A rover's wheel is a 1.52 mm aluminium disc with twelve upright ribs of 2.28 mm 5052 sheet, one every 30° from 0°, and this part ties the ribs' roots to the hub past the thin disc. Measured from the wheel's axis, it lies on the disc's outer face around the hub's 52 mm pilot, over a 72 mm hub flange with six M4 threads on a 63 mm circle, the first at 15°; the ribs are notched to suit it between radius 27 and 37 mm. It passes on 40 N m of drive torque and 41 N m of tilt when the wheel jams sideways, works in dust and wet, never has to come off the ribs, and is needed four times a year.

The tilt decides this part. On six screws at 31.5 mm radius, 41 N m pulls the worst one with 2 x 41 / (6 x 0.0315) = 434 N, and the disc alone would flex under that.

I make a flat ring 3.04 mm thick, twice the disc and so eight times as stiff in bending. It is laser-cut from 5052, the ribs' own alloy, so that it can be welded to their roots, and it stays bare for that.

The outside is 72 mm, the same as the hub flange, so the screws clamp ring and disc against full support. The bore is 52.3 mm, which slips over the 52 mm pilot. Six 4.5 mm holes start at 15°, midway between ribs, where an M4 button head of 7.6 mm has room and still lands wholly on the ring.

CAD program (CadQuery, mm):

```python
"""Hub ring. Welded under the ribs' roots, it takes a side load's moment to the hub's screws past the thin disc."""

import math
import cadquery as cq


def polar(radius, angle):
    return radius * math.cos(math.radians(angle)), radius * math.sin(math.radians(angle))


def bolt_circle(diameter, count, first=0):
    return [polar(diameter / 2, first + 360 * k / count) for k in range(count)]


CLEAR = {2.5: 2.7, 3: 3.4, 4: 4.5, 5: 5.5, 6: 6.6, 12: 12.4}
WHEEL_PILOT = 52
WHEEL_FLANGE_D = 72
HUB_RING_T = 3.04
WHEEL_BOLTS = bolt_circle(63, 6, 15)


result = (
    cq.Workplane("XY")
    .circle(WHEEL_FLANGE_D / 2)
    .circle((WHEEL_PILOT + 0.3) / 2)
    .pushPoints(WHEEL_BOLTS)
    .circle(CLEAR[4] / 2)
    .extrude(HUB_RING_T)
)
```
